Seal wanted between a plastic cable outlet and the milled aluminium face it is screwed to. Cutting oil outside, electronics inside, IP65, up to 100 °C.

Datum: centre of the outlet's foot; x along its short side; mm.

- The foot is 16.4 x 23.6. Four round feet, 4.2 across, at (±6, ±9.5) hold it 0.8 off the metal; an M2 screw runs through each. Some of those screw holes are open underneath, so they must stay outside the seal.
- The metal has a slot for the lead, 9 long in y and 6.2 wide, with round ends, centred on (-1.5, -3.3). A plug 6.4 x 3 must pass when the outlet is fitted.

One to a motor, 100,000 a year.

Nitrile stands the oil, and a flat seal is cut from sheet with a steel-rule die at little cost.

The sheet is 1.0 mm thick. The outlet's feet stop at 0.8 mm, so the rubber is squeezed by a fifth however hard the screws are driven.

The outline is 15.8 x 23 mm, 0.3 mm inside the foot's edge. Each corner is notched round its screw with 0.1 mm to the foot, so the seal runs inside all four screws and their open holes do not matter. The web is 3.2 mm wide or more, which leaves a 9.4 x 16.6 mm opening with its corners filled in; the plug passes through it.

The weak place is the corner at (-6, -9.5). The slot comes within 3.5 mm of that screw's centre, so only 1.3 mm of the web lies on metal there. That corner needs watching in the spray test.

The model, in FreeCAD:

```python
"""Encoder gasket."""

import FreeCAD as App
import Part
from FreeCAD import Vector
from math import copysign

FOOT_D, GASKET_INSET, GASKET_WEB, GASKET_SQUEEZE = 4.4, 0.3, 3.2, 0.2
OUTLET_FOOT = (16.4, 23.6)
OUTLET_SCREWS = (12, 19)
OUTLET_GAP = 0.8
GLAND_BOX_SCREWS = [(a * OUTLET_SCREWS[0] / 2, b * OUTLET_SCREWS[1] / 2) for a in (-1, 1) for b in (-1, 1)]
foot = OUTLET_FOOT
screws = GLAND_BOX_SCREWS
gap = OUTLET_GAP
height = gap / (1 - GASKET_SQUEEZE)


def centred_box(width, depth, x=0, y=0):
    return Part.makeBox(width, depth, height, Vector(x - width / 2, y - depth / 2, 0))


size = [s - 2 * GASKET_INSET for s in foot]
piece = centred_box(*size)

# clearance around the screw feet
notches = []
for x, y in screws:
    notch = centred_box(FOOT_D + 4, FOOT_D + 4, x + copysign(2, x), y + copysign(2, y))
    upright = [e for e in notch.Edges if e.BoundBox.ZLength > height / 2]
    notches.append(notch.makeFillet(FOOT_D / 2, upright))

# opening, leaving a web around each foot
opening = centred_box(*[s - 2 * GASKET_WEB for s in size])
opening = opening.cut([Part.makeCylinder(FOOT_D / 2 + GASKET_WEB, height, Vector(x, y, 0)) for x, y in screws])

piece = piece.cut(notches).cut(opening).removeSplitter()

result = piece
Part.show(result)
```
